The lid of our tool chest is a pressed shell, open at its ends but for a narrow flange. This part closes the left end and is what the lid stands on.

Work from the shell's outer end face, its front face and the case's shoulder. The shell is 46 high outside. Its front is upright; its rear wall leans in, from 273 mm behind the front at shoulder level to 267 at the top. Both upper corners have a 12 mm radius. The flange is 1 mm thick and its inner edge lies 11 mm inside that outline. The shell's lower edge hangs 0.5 above the shoulder. The lid turns on a hinge pin 269.3 mm behind the front and 3 above the shoulder.

The shoulder is 7 mm wide, with an upright rim at its inner side. Two latches press the lid down with about 200 N each, so reckon with 200 N here. Fingers hold this edge whenever the lid is lowered. We build 25,000 chests a year, with one of these in each.

A flat panel behind the flange does the closing, and its lower edge does the standing. I cut it from 0.8 mm DC01 in a progressive die; it is spot welded to the shell and powder coated with it.

The outline follows the shell 3 mm inside its skin, with 9 mm corners, which clears the shell's bend. At the foot it stops in line with the hinge pin, since anything behind the pin there would dip into the shoulder as the lid opens.

A row of spot welds in 0.8 mm sheet wants a lap of about 11 mm. A flange that ends 11 mm inside the outline leaves only 8, which is 3 mm short, and the panel can't grow outward into the bend. So I ask the shell's designer to trim the flange 14 mm inside the outline instead of 11; 14 - 3 then gives the 11 mm. The panel's own outline suits that as it is.

A raw 0.8 mm edge would cut fingers and scrape the shoulder's paint. So the bottom is folded inward into an open hem, 2.4 wide with 5 mm legs. It reaches down to the shoulder itself, half a millimetre below the shell, so the latches' 200 N goes through the hem and the shell's trimmed edge never touches. The hem stands between 1 and 3.4 mm from the outer end face, well clear of the rim at 7.

The model, in FreeCAD:

```python
"""Left lid end. Lies behind the lid's narrow flange; its hem stands on the shoulder of the case.

x runs inward from the panel's outer face, 1 mm inside the shell's end face; y runs back
from 0.8 mm ahead of the shell's front face; z runs up from the shoulder.
"""

from math import cos, radians, sin, tan
import FreeCAD as App
import Part
from FreeCAD import Vector

T = 0.8
T_LID = 1
B = 2 * T
HEM, HEM_LEG = 3 * T, 5  # open hem
D = 275
BACK_Y = D - B
LID_H = 46
LID_R = 12
LID_CORNER = 3
LID_LEAN = 8
KNUCKLE_R = 2.5
HINGE_Y = BACK_Y - T - KNUCKLE_R
HINGE_UP = 3

FRONT_Y = T + LID_CORNER
TOP_Z = LID_H - LID_CORNER

# The leaning rear edge, and the height at which it passes the hinge line
lean = radians(LID_LEAN)
reach = KNUCKLE_R + T_LID - LID_CORNER
wall_y = HINGE_Y + reach * cos(lean)
wall_z = HINGE_UP + reach * sin(lean)
rear_top_y = wall_y - (TOP_Z - wall_z) * tan(lean)
rear_low_z = wall_z + (wall_y - HINGE_Y) / tan(lean)


def hem_point(x, z):
    return Vector(x, FRONT_Y, z)


outer_left = hem_point(0, HEM / 2)
outer_right = hem_point(HEM, HEM / 2)
inner_right = hem_point(HEM - T, HEM / 2)
inner_left = hem_point(T, HEM / 2)

hem_wire = Part.Wire([
    Part.makeLine(hem_point(0, HEM_LEG), outer_left),
    Part.Arc(outer_left, hem_point(HEM / 2, 0), outer_right).toShape(),
    Part.makeLine(outer_right, hem_point(HEM, HEM_LEG)),
    Part.makeLine(hem_point(HEM, HEM_LEG), hem_point(HEM - T, HEM_LEG)),
    Part.makeLine(hem_point(HEM - T, HEM_LEG), inner_right),
    Part.Arc(inner_right, hem_point(HEM / 2, T), inner_left).toShape(),
    Part.makeLine(inner_left, hem_point(T, HEM_LEG)),
    Part.makeLine(hem_point(T, HEM_LEG), hem_point(0, HEM_LEG)),
])
hem = Part.Face(hem_wire).extrude(Vector(0, HINGE_Y - FRONT_Y, 0))

plate_wire = Part.makePolygon([
    Vector(0, FRONT_Y, HEM_LEG),
    Vector(0, HINGE_Y, HEM_LEG),
    Vector(0, HINGE_Y, rear_low_z),
    Vector(0, rear_top_y, TOP_Z),
    Vector(0, FRONT_Y, TOP_Z),
    Vector(0, FRONT_Y, HEM_LEG),
])
plate = Part.Face(plate_wire).extrude(Vector(T, 0, 0))
top_corners = [
    e for e in plate.Edges
    if e.BoundBox.ZMin > TOP_Z - 0.01 and e.BoundBox.YLength < 0.01
]
plate = plate.makeFillet(max(LID_R - LID_CORNER, 3), top_corners)

result = hem.fuse(plate).removeSplitter()
Part.show(result)
```
